The side brush of a robot vacuum is a soft three-armed rubber star, and needs a hard core that joins it to its drive. Heights are above the floor.

- Drive: an upright steel shaft whose hexagon head, 7 across flats, fills 9.2 to 15.2. It is tapped M3 from below, 4.8 deep.
- The user removes the brush with one M3 × 6 pan-head screw (head 5.6 across, 2.4 high). The head must not drag on the floor or catch hair.
- The soft star is moulded round the core and is 26 across at its middle. Its arms, 3.6 thick, leave at height 10.
- The robot's underside is at 17.5 above the brush; keep 0.5 clear of it. Stay at least 3.5 above the floor.
- Peak torque 0.1 N m, at about 170 rpm, in wet dust.
- Yearly need: 60,000.

Polypropylene is chosen because soft TPE grades that bond to it are common, so the star holds without glue. Moulding forms the hexagon directly.

The socket is 7.05 across flats at its bottom and opens slightly upward, so it drops onto the head and has little play. Under it a 2 mm floor takes the screw. That leaves 4 mm of thread in the shaft, and the 6.2 counterbore hides the head 0.6 above the hub's lower end.

A solid core 22 across would sink and warp. Instead a 12 mm boss round the hexagon stands inside a separate skirt, with a groove between them that opens upward. The outside is a cone that widens to 22.4 at height 10, where the arms leave, so the soft material has a broad surface to hold and is 1.8 thick over the rim. The mould parts at that widest line.

CAD program (CadQuery, mm):

```python
"""Side brush hub. Its hexagon takes the shaft's head"""

import math
import cadquery as cq

WALL = 2.0
DRAFT = 0.6
CLEAR_D = 3.3
DECK_TOP = 23.5
CASE_WALL = 1.8
CASE_H = 14.8
END_PLAY = 0.2
HEAD_AF = 7
HEAD_H = 6
SMALL_BEARING = (4, 9, 4)  # 684
TAIL_Z = CASE_H - 0.4
GEAR_HUB_Z = (SMALL_BEARING[2] + END_PLAY, TAIL_Z - 0.6)
TRUNNION_SHOULDER = 2.1
TYRE_Y = 107
ARM_Y = 124.5
HUB_SOCKET = 8.5
SHAFT_GEAR = ARM_Y - TYRE_Y - HUB_SOCKET + GEAR_HUB_Z[0]
BRUSH_HUB_R = 13
SIDE_BOX_Z = DECK_TOP + TRUNNION_SHOULDER + CASE_WALL + CASE_H
BRUSH_TOP = SIDE_BOX_Z - GEAR_HUB_Z[1] - SHAFT_GEAR  # the top of the shaft's head
BRUSH_HUB_Z = (4.2, 16.5)
BRUSH_ARM_Z = (10, 3.2)  # its middle at the hub and at its end


def lean(height, draft=DRAFT):
    return abs(height) * math.tan(math.radians(draft))


def brush_hub_line():
    """The hard hub's outside, from its screw's counterbore to its rim."""
    (z0, z1), r = BRUSH_HUB_Z, BRUSH_HUB_R - 1.8
    return [(4.6, z0), (4.7, z0 + WALL), (8.5, z0 + 2.8), (r, BRUSH_ARM_Z[0]), (r - 0.1, z1)]


(z0, z1), seat, r = BRUSH_HUB_Z, BRUSH_TOP - HEAD_H, BRUSH_HUB_R - 3.5
across_flats = HEAD_AF + 0.05

hub = (
    cq.Workplane("XZ")
    .polyline([(0, z0), *brush_hub_line(), (r, z1), (r - 0.2, seat + 1.2), (7.6, seat - 0.3), (6.1, seat - 0.3),
               (6, BRUSH_TOP), (0, BRUSH_TOP)])
    .close()
    .revolve(360, (0, 0, 0), (0, 1, 0))
)
socket = (
    cq.Workplane("XY", origin=(0, 0, seat))
    .polygon(6, 2 * across_flats / math.sqrt(3))
    .workplane(offset=HEAD_H)
    .polygon(6, 2 * (across_flats + 2 * lean(HEAD_H)) / math.sqrt(3))
    .loft(ruled=True)
)
screw_hole = cq.Workplane("XY").circle(CLEAR_D / 2).extrude(seat)
counterbore = cq.Workplane("XY", origin=(0, 0, 2)).circle(6.2 / 2).extrude(seat - WALL - 2)

result = hub.cut(socket).cut(screw_hole).cut(counterbore)
```
